The lower half of an antenna module on a robotic mower carries a receiver board and a patch antenna, one above the other. Datum: the module's centre on the level seat below; y to the tail, z up, mm.
- Seat: four 3.9 mm thread-forming screws rise through it at (±24, 60) and (±24, −52), 10 long above it; cable hole 12 at (0, 54).
- Rubber sleeve between seat and base: 118 wide, z 0 to 32, 2.7 wall; to be centred and clamped.
- Upper housing: its skirt leaves 133 × about 188, from z 32; foam seal 3 thick, squeezed to 2; screws from below at (±46, 50) and (±46, −40).
- Receiver: 44 × 66, holes (±18, ±28).
- Antenna: 98 × 68, holes (±44, ±16), above everything else.
- Load: 11 N forwards in a collision.
- Height of the whole module: 91 at most, as the seat lies 239 above the ground and the mower is 330 high. Outdoors; 3,000 a year.

Stacking both boards above the sleeve would make the module tall. I sink a neck into the sleeve instead, 74 mm wide and 140 long, with its floor on the seat. The receiver lies inside it at z 13, and the antenna at z 43 just above the plate.

The neck also carries the load. Its floor takes the four screws in 8 mm bosses, so the collision's 11 N goes straight into the seat and the rubber only has to seal and cover.

Round the neck a 3 mm plate closes the upper housing from below. It stays 0.3 mm inside the skirt, and its top face carries the foam. A rim 4 mm deep under the plate drops into the sleeve and centres it. A flat plate wouldn't clamp it, though: the neck's floor meets the seat and leaves a gap of 32 mm for 32 mm of rubber. So a step 1 mm deep runs round the rim, as wide as the sleeve's wall. It leaves 31 mm, and the four screws in the neck squeeze the rubber by 1 mm.

Posts for both boards have pilot holes for small thread-forming screws, which saves eight inserts. The material is ASA for the weather, injection moulded with walls of 3 mm.

CAD program (CadQuery, mm):

```python
"""Satellite base, in the mower's coordinates: the brief's datum lies at (0, SAT_Y, HUMP_Z) = (0, -166, 239)."""

import math
import cadquery as cq

WALL = 3
TUB_DRAFT = 0.6
PILOT_SMALL, PILOT = 2.3, 3.1  # for 2.9 and 3.9 thread-forming screws
CLEAR = {3: 3.4, 4: 4.5, 5: 5.5, 6: 6.6}
SIDES = (1, -1)
HUMP_Z = 239
CABLE_Y = -112
SAT_PLAN = [(68, -74, 22), (68, -258, 26), (0, -267, 250)]
SAT_Y = -166
SAT_Z = 271
PEDESTAL = [(59, -80, 24), (59, -238, 26), (0, -244, 250)]
NECK, NECK_SCREWS, SAT_SCREWS = (37, -232, -92), [(24, -106), (24, -218)], [(46, -116), (46, -206)]
RECEIVER_HOLES, RECEIVER_Z, ANTENNA_HOLES, ANTENNA_Z = (18, 28), 252, (44, 16), 282


def tan(degrees):
    return math.tan(math.radians(degrees))


def paired(points):
    """Each point and its mirror image."""
    return [(s * p[0], *p[1:]) for p in points for s in SIDES]


def corners(x, y, middle=0):
    return paired([(x, middle - y), (x, middle + y)])


def both(half):
    return half + [(-p[0], *p[1:]) for p in reversed(half) if p[0]]


def oblong(x, y0, y1, r):
    return both([(x, y1, r), (x, y0, r)])


def outline(points, by=0.0, z=0.0):
    """A closed outline from clockwise corners (x, y, radius), moved inward by so much."""
    spots = [cq.Vector(x, y, 0) for x, y, _ in points]
    normals = []
    for k, spot in enumerate(spots):
        side = spot - spots[k - 1]
        normals.append(cq.Vector(-side.y, side.x, 0).normalized())
    arcs = []
    for spot, (_, _, r), into, away in zip(spots, points, normals, normals[1:] + normals[:1]):
        middle = into + away
        centre = spot - middle * (2 * r / middle.dot(middle))
        arcs.append([(centre + n * (r - by)).toTuple()[:2] for n in (into, middle.normalized(), away)])
    start, middle, end = arcs[0]
    wire = cq.Workplane("XY", origin=(0, 0, z)).moveTo(*start).threePointArc(middle, end)
    for start, middle, end in arcs[1:]:
        wire = wire.lineTo(*start).threePointArc(middle, end)
    return wire.close()


def tower(points, z0, z1, draft, by=0.0):
    """An outline at z0, extruded to z1 and narrowing by the draft; its walls are planes and cones."""
    return outline(points, by, z0).extrude(z1 - z0, taper=draft)


def pegs(d, z0, z1, points):
    """Rounds of diameter d at z0, narrowing toward z1 by the draft."""
    length = abs(z1 - z0)
    cone = cq.Solid.makeCone(
        d / 2, d / 2 - length * tan(TUB_DRAFT), length, cq.Vector(0, 0, 0), cq.Vector(0, 0, z1 - z0)
    )
    return cq.Workplane("XY", origin=(0, 0, z0)).pushPoints(points).eachpoint(lambda loc: cone.moved(loc), True)


def pilots(z0, z1, points, d=PILOT):
    """Cored holes for thread-forming screws that go in at z0."""
    return pegs(d + 0.15, z0, z1, points)


def bosses(d, z0, z1, points):
    """Drafted bosses from their root z0 to their tip z1, d across at the tip."""
    return pegs(d + 2 * abs(z1 - z0) * tan(TUB_DRAFT), z0, z1, points)


def neck(by=0.0):
    body = tower(oblong(*NECK, 10), SAT_Z + 1 + 2 * by, HUMP_Z + by, 2, by)
    return body.faces("<Z").edges().fillet(4 - by)


SAT_SKIRT = 1.4

# the rim centres the pedestal
rim = tower(both(PEDESTAL), SAT_Z + 1, SAT_Z - 4, 3, 2.75).cut(
    tower(both(PEDESTAL), SAT_Z - 5, SAT_Z + 2, 2, 4.6)
)
# a step round the rim squeezes the pedestal by 1 mm
step = tower(both(PEDESTAL), SAT_Z + 1, SAT_Z - 1, 2).cut(
    tower(both(PEDESTAL), SAT_Z - 2, SAT_Z + 2, 2, 3.6)
)

receiver_points = corners(*RECEIVER_HOLES, SAT_Y)
antenna_points = corners(*ANTENNA_HOLES, SAT_Y)

base = (
    tower(both(SAT_PLAN), SAT_Z, SAT_Z + WALL, 2, SAT_SKIRT + 0.3)
    .union(neck())
    .union(rim)
    .union(step)
    .cut(neck(WALL))
    .union(bosses(8, HUMP_Z + 2, HUMP_Z + 15, paired(NECK_SCREWS)))
    .union(bosses(6, HUMP_Z + 2, RECEIVER_Z, receiver_points))
    .union(bosses(6, SAT_Z + 2, ANTENNA_Z, antenna_points))
    .cut(pilots(HUMP_Z - 1, HUMP_Z + 12.5, paired(NECK_SCREWS)))
    .cut(pilots(RECEIVER_Z, RECEIVER_Z - 9, receiver_points, PILOT_SMALL))
    .cut(pilots(ANTENNA_Z, ANTENNA_Z - 9, antenna_points, PILOT_SMALL))
)

screw_holes = (
    cq.Workplane("XY", origin=(0, 0, SAT_Z - 1)).pushPoints(paired(SAT_SCREWS)).circle(CLEAR[4] / 2).extrude(5)
)
cable_hole = cq.Workplane("XY", origin=(0, CABLE_Y, HUMP_Z - 1)).circle(6).extrude(5)

result = base.cut(screw_holes).cut(cable_hole)
```
